Please design the front of a 16 A, 250 V power plug. It carries three brass pins, guards them and guides the plug on to an outlet's nose, 28 x 20 mm and 20 mm long.

Datum: the recess floor, y = 0, rearwards positive. The recess is 29 x 21 mm there and 20 mm deep. Pins: line and neutral 5 x 2 mm at x = ±6.5, z = -4; earth 5.3 x 2 mm at x = 0, z = 4. They reach 14.5 and 17.5 mm forward. Each has a collar, 6.6 mm across, from y = 1.1 to 2.3, then a 4 mm round stem running out behind.

A soft grip, 31 x 23 mm, butts against your part at y = 2. Behind that plane a stiff cover is moulded round your part and must hold it against 60 N; stay within 27 x 20 mm there and end by y = 8, to clear the crimping die. Overall limit 37 x 28 mm. Pins may reach 70 °C. 200,000 a year.

The pins must stay put when warm, so the part is flame-retardant PBT with 30% glass, injection moulded round them. The collars lock each pin both ways.

The outside is 33 x 25 mm at the rim and 33.4 x 25.4 mm at the shoulder. The recess opens forward by the same 0.5° of draft, which leaves walls of 1.8 to 2.2 mm. The rim is rounded at 0.6 mm to lead the outlet's nose in.

Behind the shoulder a 24 x 17 mm spigot runs back 5.5 mm and ends 7.5 mm behind the floor, clear of the die. Three lugs on each flat, 3.5 mm wide and 1.3 mm high, give the cover 27 mm² to pull on: 2.2 MPa at 60 N. The cover also fills the 4 mm gaps between them.

Floor and spigot together would be 7.5 mm thick, so three hollows from behind, set between the pins, bring it down to 3.5 mm there.

The part in CadQuery (millimetres):

```python
"""C20 shroud. Here y = 0 is the shoulder, 2 mm behind the recess floor, so each y is 2 less than in the brief."""

import cadquery as cq

DRAFT = 0.5
PITCH, EARTH_OFF = 13, 8  # IEC 60320 C19 and C20
POLES = [(PITCH / 2, -EARTH_OFF / 2), (-PITCH / 2, -EARTH_OFF / 2), (0, EARTH_OFF / 2)]  # line, neutral, earth of the C19; the C20 is its mirror
SPIGOT, SPIGOT_L = (24, 17, 2.5), 5.5
LUGS, LUG_PITCH, LUG_W, LUG_L, LUG_H = 3, 7.5, 3.5, 2, 1.3
SHROUD, SHROUD_L, RIM_R = (33, 25, 5), 22, 0.6
RECESS, RECESS_L = (29, 21, 3), 20  # 29 x 21 at its floor is IEC 60320 C20, sheet I; as deep as the nose is long
FLOOR_Y = RECESS_L - SHROUD_L
FLOOR_T, HOLLOW, HOLLOW_Z = 3.5, (4.5, 5.5, 1.5), 3.2  # the floor and the hollows behind it
BLADE_W, EARTH_W, BLADE_T = 5, 5.3, 2  # IEC 60320 C20, whose least pins are 4.9 and 5.2 x 1.95
COLLAR_D, COLLAR_Y, COLLAR_L = 6.6, -0.9, 1.2  # anchors a blade in the floor
STEM_D = 4


def across(y):
    """A workplane square to the cable, facing the front."""
    return cq.Workplane("XZ", origin=(0, y, 0))


def rounded(width, height, radius):
    return cq.Sketch().rect(width, height).vertices().fillet(radius)


def spigot():
    body = across(0).placeSketch(rounded(*SPIGOT)).extrude(-SPIGOT_L)
    lugs = (
        across(SPIGOT_L)
        .rarray(LUG_PITCH, 1, LUGS, 1)
        .rect(LUG_W, SPIGOT[1] + 2 * LUG_H)
        .extrude(LUG_L)
    )
    return body.union(lugs)


def blade_seat(x, z):
    """The room a blade takes up in the floor and spigot: flat blade, collar and stem."""
    flat = across(COLLAR_Y).center(x, z).rect(BLADE_W if x else EARTH_W, BLADE_T).extrude(COLLAR_Y - FLOOR_Y)
    collar = across(COLLAR_Y).center(x, z).circle(COLLAR_D / 2).extrude(-COLLAR_L)
    stem = across(COLLAR_Y).center(x, z).circle(STEM_D / 2).extrude(COLLAR_Y - SPIGOT_L)
    return flat.union(collar).union(stem)


recess = across(FLOOR_Y).placeSketch(rounded(*RECESS)).extrude(RECESS_L, taper=-DRAFT)
shroud = (
    cq.Workplane("ZX", origin=(0, -SHROUD_L, 0))
    .placeSketch(rounded(SHROUD[1], SHROUD[0], SHROUD[2]))
    .extrude(SHROUD_L, taper=-DRAFT)
    .cut(recess)
    .faces("<Y")
    .edges()
    .fillet(RIM_R)
    .union(spigot())
)

for x, z in POLES:
    hollow = (
        across(SPIGOT_L)
        .center(x, HOLLOW_Z if x else -HOLLOW_Z)
        .placeSketch(rounded(*HOLLOW))
        .extrude(SPIGOT_L - FLOOR_Y - FLOOR_T, taper=2 * DRAFT)
    )
    shroud = shroud.cut(hollow).cut(blade_seat(-x, z))

result = shroud
```
